Operators want to see the wire run without opening the feeder's door. The 2 mm steel door has two openings, mirror images of each other, to be closed against dust from inside.

With the origin in an opening's lower outer corner:

- Opening: 65 wide and 67 high. The lower inner corner is cut off from (42, 0) to (65, 23). Corner radii are 6 mm, and 10 mm at the two ends of the cut.
- The door's pull stands 10 mm deep behind the sheet. Its nearest corner is at (67, 15), and it extends inward and down from there.
- A vent slit lies below, its upper edge at height -15; it must stay open.

There is no load but the door's swing and a wiping cloth. 800 a year, two per door.

It must be clear, light and easy to fix to painted steel, so I use 2 mm acrylic, laser cut, which also leaves a smooth edge. It is glued to the inside of the door; screws would need holes near the edge, where acrylic cracks.

The outline is the opening's own, grown by 4 mm all round. That gives a glue strip of even width, and the corners become 10 and 14 mm in radius. The pane measures 73 x 75 mm.

The sloping corner has to follow the opening: a square one would run into the pull, while this passes it by almost 3 mm. The lower edge stays 11 mm above the vent slit.

The pane is flat and the same on both faces, so turning it over fits the mirrored opening. One shape serves both.

CAD program (FreeCAD, mm):

```python
"""Window pane. The opening's lower outer corner, the brief's origin, lies at x = 84, y = 163 here."""

import FreeCAD as App
import Part
from FreeCAD import Vector


def rounded(corners, inset=0):
    """The face of a convex polygon with corners (u, v, r), clockwise, its outline moved in by inset."""
    arcs = []
    for before, (u, v, r), after in zip(corners[-1:] + corners[:-1], corners, corners[1:] + corners[:1]):
        a = Vector(before[0] - u, before[1] - v, 0).normalize()
        b = Vector(after[0] - u, after[1] - v, 0).normalize()
        centre = Vector(u, v, 0) + (a + b) * (r / a.cross(b).Length)
        normals = (Vector(a.y, -a.x, 0), (-a - b).normalize(), Vector(-b.y, b.x, 0))
        arcs.append([centre + n * (r - inset) for n in normals])
    edges = []
    for arc, following in zip(arcs, arcs[1:] + arcs[:1]):
        edges.append(Part.Arc(*arc).toShape())
        edges.append(Part.LineSegment(arc[2], following[0]).toShape())
    return Part.Face(Part.Wire(edges))


WINDOWS = ([(84, 230, 6), (149, 230, 6), (149, 186, 10), (126, 163, 10), (84, 163, 6)], [(175, 230, 6), (240, 230, 6), (240, 163, 6), (198, 163, 10), (175, 186, 10)])
PANE_T = 2

result = rounded(WINDOWS[0], inset=-4).extrude(Vector(0, 0, PANE_T))
Part.show(result)
```
